- Side wall of an arc chute; two of them, 25.8 mm over their outsides, hold its plates and lid. Datum: the switch shaft's axis; sizes are outward and upward from it.
- Five steel plates, 1 mm thick, stand radially at 34, 42, 50, 58 and 66 degrees. Each has 2 mm tabs at radii 29 and 35.5 mm, spread outside the cheek.
- Lid: 1.5 mm thick, underside 37.5 mm up; two 5 mm tabs, 18 mm apart, centred 23.3 mm out.
- Housing: opening 8 to 39 mm out, with a ledge 13.5 mm up; a round hood of 19 mm radius inside.
- It snaps in from above. A groove 21.75 to 27 mm out leads down to a catch 25 to 27 mm out, 0 to 4.6 mm below the axis, which pushes it 0.8 mm aside.
- Arcs at 690 V, at 26 mm radius. 600,000 a year.

With 600,000 a year beside an arc, I want a flat part in a sheet that insulates and bends. Vulcanised fibre, 1.5 mm thick, is die cut in one stroke. The part is flat and has no handed side, so one die serves left and right.

The plate wall runs from 8.3 to 39 mm out and up to 40.5 mm, which leaves 1.4 mm of fibre above the lid's slots. Ten slots take the plates' tabs with 0.15 mm at each end. The wall ends 0.15 mm above the ledge, which stops it.

Below, a tongue 4.5 mm wide reaches down the groove to 8 mm under the axis. A notch in its edge drops over the catch. Bent 0.8 mm over a free length of 13 mm, the tongue is strained by 1.5 x 1.5 x 0.8 / 13² = 1%, so the sheet itself is the spring. The slanted edge between wall and tongue passes the hood with 0.6 mm to spare.

The part in build123d (millimetres):

```python
"""Chute cheek."""

from build123d import *

PLAY = 0.15  # a side, at seats
RUN = 0.3  # at running fits
BODY_H = 36
ROOM = 27  # half width of a contact chamber
CATCH_W = 2
CATCH_AT = -4
CATCH_LEAD, CATCH_BACK = 4, 0.6  # about 5 N pushes a chute in, 20 N pulls it out; the tongue is strained 1%
MOUTH_AT = 8
LEDGE = 13.5
CHUTE_TOP = 40.5
CHUTE_BACK = 39
FIBRE = 1.5
CHUTE_FRONT, TONGUE_BACK = MOUTH_AT + 2 * PLAY, ROOM - 2 * PLAY
TONGUE_W, TONGUE_ROOT, TONGUE_END = 4.5, 9, -8
LID_L, LID_AT, LID_TAB, LID_TAB_PITCH = 30, 37.5, 5, 18
PLATE_T = 1
PLATE_ANGLES = [34 + 8 * k for k in range(5)]
TAB_AT = (29, 35.5)
TAB_W = 2


def span(x0, x1, y0, y1, mode=Mode.ADD):
    """A rectangle by its sides."""
    return Polygon((x0, y0), (x1, y0), (x1, y1), (x0, y1), align=None, mode=mode)


def cheek_outline():
    seat = LEDGE + PLAY
    with BuildSketch() as cheek:
        Polygon((CHUTE_FRONT, CHUTE_TOP), (CHUTE_FRONT, BODY_H / 2), (TONGUE_BACK - TONGUE_W, TONGUE_ROOT),
                (TONGUE_BACK - TONGUE_W, TONGUE_END), (TONGUE_BACK, TONGUE_END), (TONGUE_BACK, seat), (CHUTE_BACK, seat), (CHUTE_BACK, CHUTE_TOP), align=None)
        span(ROOM - CATCH_W - RUN, ROOM, CATCH_AT - CATCH_BACK, CATCH_AT + CATCH_LEAD, Mode.SUBTRACT)
        with Locations((CHUTE_FRONT + LID_L / 2, LID_AT + FIBRE / 2)), GridLocations(LID_TAB_PITCH, 0, 2, 1):
            Rectangle(LID_TAB + 2 * PLAY, FIBRE + PLAY, mode=Mode.SUBTRACT)
        with Locations([Rot(0, 0, angle) * Pos(r, 0) for angle in PLATE_ANGLES for r in TAB_AT]):
            Rectangle(TAB_W + 2 * PLAY, PLATE_T + PLAY, mode=Mode.SUBTRACT)
    return cheek.face()


with BuildPart() as cheek:
    extrude(cheek_outline(), FIBRE / 2, both=True)

result = cheek.part
```
